Design the plate that closes a hexacopter's centre from above; 100 a year. Datum: aircraft centre, x along the two fixed arms. Points repeat in all four quarters unless noted.

- Arm clamps, M3: (34, 15.5), (70, 15.5), (97, 15.5)
- Fold pivots, 6 mm shoulder screws: (20, 34.6)
- Lock blocks, M3: (30.3, 98.5), (21.8, 83.8), (4.9, 44.5); an M4 locking screw passes at (27.8, 90.2)
- Fold stops, M3: (85.5, 21.4)
- Autopilot deck, M3: (18, 52)
- Canopy posts, M3, not repeated: (±56, -87), (0, 62)

Leads need 45 mm free at the centre. Each folding arm brings up to 20 N m, shared with a second plate 30 mm below. A circuit board, 76 mm wide in x, lies underneath; outside the 72 x 114 mm deck, no water may drip through onto it. Keep the plate light.

Everything here is a flat pattern of holes, so I laser cut it from 2 mm 6061. The second plate, 30 mm away, gives the centre its depth in bending; this one need not be thick.

The pivot holes matter most, because play there becomes play at the motor. They are drilled 5.8 mm and reamed to 6 mm in a jig. M3 holes are 3.2 mm, and the four locking screws get 4.5 mm.

The outline follows the outer holes: 210 mm along the fixed arms, with slanting sides towards the lock blocks. A 52 mm opening leaves room for an edge grommet around the leads. It lies under the deck. Four windows between the fixed and folding arms save weight. They start 57 mm or more from the centreline, while the board ends at 38 mm, so water through them falls beside it. Corners are rounded to 2.5 mm, and the plate is tumbled and anodised.

The part in CadQuery (millimetres):

```python
"""Upper plate."""

import cadquery as cq

ARM_ANGLE = 60
FOLDING = (1, 2, 4, 5)
TUBE_D = 25
M4_CLEAR = 4.5
PLATE_T = 2
PLATE_CORNER_R = 2.5
PLATE_HOLE_D = 3.2
UPPER_OUTLINE = [(105, 20), (88, 54), (69, 88), (30, 106), (20, 100)]
SIDE_WINDOW = [(58, 28), (79, 28), (80, 36), (71, 51), (62, 49), (57, 36)]
OPENING_D = 52
STANDOFF_AT = (18, 52)
CLAMP_X = (34, 70, 97)
CLAMP_PITCH = 31
PIVOT_R, FOLD_ANGLE = 40, 58
PIVOT_D = 6
LOCK_AT = 52
RIB_SCREW = (-51, 18)
WING_Y = 21
BLOCK_SCREW = (8.5, 23)
STOP_D, STOP_AT = 6, 65
FRONT_POST, REAR_POST = (56, -87), (0, 62)


def fourfold(*points):
    """Each point with its mirror images about x and y."""
    return list(dict.fromkeys((sx * x, sy * y) for x, y in points for sx in (1, -1) for sy in (1, -1)))


def quartered(corners):
    """A whole outline from the corners of its first quarter."""
    half = corners + [(-x, y) for x, y in reversed(corners)]
    return half + [(-x, -y) for x, y in half]


def rounded(corners, radius):
    """A polygon with rounded corners."""
    return cq.Sketch().polygon([*corners, corners[0]]).vertices().fillet(radius)


def side(k):
    """The side of a folding arm on which its lock stands."""
    return 1 if k % 3 == 1 else -1


def turn(axis, angle):
    return cq.Location((0, 0, 0), axis, angle)


def on_arm(k, r=0):
    return turn((0, 0, 1), ARM_ANGLE * k) * cq.Location((r, 0, 0))


def on_lock(k):
    return on_arm(k, PIVOT_R + LOCK_AT) * turn((1, 0, 0), 0 if side(k) > 0 else 180)


def point(place, x=0, y=0):
    return (place * cq.Location((x, y, 0))).toTuple()[0][:2]


PIVOTS = [point(on_arm(k, PIVOT_R)) for k in FOLDING]
WINGS = [point(on_lock(k), 0, WING_Y) for k in FOLDING]
BLOCK_SCREWS = [point(on_lock(k), s * BLOCK_SCREW[0], BLOCK_SCREW[1]) for k in FOLDING for s in (1, -1)]
RIB_SCREWS = [point(on_lock(k), *RIB_SCREW) for k in FOLDING]
STOPS = [
    point(on_arm(k, PIVOT_R) * turn((0, 0, 1), -side(k) * FOLD_ANGLE), STOP_AT, -side(k) * (TUBE_D + STOP_D) / 2)
    for k in FOLDING
]
CLAMP_SCREWS = fourfold(*((x, CLAMP_PITCH / 2) for x in CLAMP_X))
STANDOFFS = fourfold(STANDOFF_AT)
POSTS = [FRONT_POST, (-FRONT_POST[0], FRONT_POST[1]), REAR_POST]
t = PLATE_T
small_holes = STANDOFFS + POSTS
large_holes = WINGS

windows = (
    cq.Workplane("XY")
    .placeSketch(rounded(SIDE_WINDOW, PLATE_CORNER_R))
    .extrude(t)
    .mirror("YZ", union=True)
    .mirror("XZ", union=True)
)

plate = (
    cq.Workplane("XY")
    .placeSketch(rounded(quartered(UPPER_OUTLINE), PLATE_CORNER_R))
    .extrude(t)
    .cut(windows)
)
plate = (
    plate.pushPoints([(0, 0)])
    .circle(OPENING_D / 2)
    .cutBlind(t)
    .pushPoints(CLAMP_SCREWS + BLOCK_SCREWS + RIB_SCREWS + STOPS + small_holes)
    .circle(PLATE_HOLE_D / 2)
    .cutBlind(t)
    .pushPoints(PIVOTS)
    .circle(PIVOT_D / 2)
    .cutBlind(t)
    .pushPoints(large_holes)
    .circle(M4_CLEAR / 2)
    .cutBlind(t)
)

result = plate
```
